Please design the cross member that ties together the heads of two upright side frames in a floor-cleaning robot. One per machine, 1,500 a year.

The side frames are 5 mm steel, with their inner faces 462 mm apart. A 5 mm top plate lies on their upper edges and on this member, and is held to it by two M5 screws from above, 130 mm either side of the middle. The top plate comes off for service.

Measured from the line of those screws, a water tank stands 23 mm ahead and another 27 mm behind. A hose elbow comes within 13 mm of the top plate's underside. The tank ahead is slid in from behind, under this member, once the frame is welded; its top passes 11 mm below the top plate's underside. When someone pulls hard on the machine's handle, each screw pushes the member fore or aft with up to 200 N. The side frames carry the downward loads. It is dry here, apart from spills.

All the load is level, so a flat bar lying on its side suits it: 25 mm deep against the pull and only 6 mm high. It fits between the two tanks with at least 10 mm to spare, and stays above the hose elbow. The tank ahead slides in 5 mm beneath it.

Each 200 N acts 101 mm from a side frame. That is 20 N m on 6 × 25² / 6 = 625 mm³, or 32 MPa in S235.

The bar is sawn to 462 mm from stock, so its length sets the distance between the side frames when it is welded in. A folded channel would be stiffer downward, where nothing asks for it, and would cost a bending step.

The two screw holes are drilled and tapped M5 right through. Six millimetres of steel gives enough thread without weld nuts. Powder coating follows with the frame.

The part in build123d (millimetres):

```python
"""Top beam, drawn where it stands in the machine: the origin lies on the floor under the wheel axle, and the nose points to -y.
The line of the screws is at y = -93, and the top plate's underside at z = 875."""

from build123d import *

PLATE_T = 6
SHEET_T = 5
DECKHEAD_Z = 880
SIDE_X = 231
BULKHEAD_Y = -475
BEAM_Y = -93
ADD = Mode.ADD
SIDES = (1, -1)  # the machine's left, then its right


def level(z):
    return Plane.XY.offset(z)


def oblong(plane, w, h, r=0, at=((0, 0),)):
    """A sketch of rectangles with corners r; with r half the short side they are slots."""
    with BuildSketch(plane) as sketch:
        with Locations(*at):
            if 2 * r >= min(w, h):
                SlotOverall(max(w, h), min(w, h), rotation=90 * (h > w))
            elif r:
                RectangleRounded(w, h, r)
            else:
                Rectangle(w, h)
    return sketch.sketch


def pad(plane, w, h, t, r=0, at=((0, 0),), mode=ADD):
    extrude(oblong(plane, w, h, r, at), t, dir=plane.z_dir, mode=mode)


def block(x, y, z, r=0, mode=ADD):
    pad(level(z[0]), x[1] - x[0], y[1] - y[0], z[1] - z[0], r, [(sum(x) / 2, sum(y) / 2)], mode)


def holes(places, d, depth):
    """Holes that reach depth to both sides of each place."""
    with Locations(*places):
        Hole(d / 2, depth)


TOP_PLATE_Z = DECKHEAD_Z - SHEET_T
TOP_SCREWS = [Pos(s * x, y, DECKHEAD_Z) for s in SIDES for x, y in ((130, BEAM_Y), (140, BULKHEAD_Y - 18))]

with BuildPart() as beam:
    block((-SIDE_X, SIDE_X), (BEAM_Y - 12.5, BEAM_Y + 12.5), (TOP_PLATE_Z - PLATE_T, TOP_PLATE_Z))
    holes(TOP_SCREWS[::2], 5, 15)

result = beam.part
```
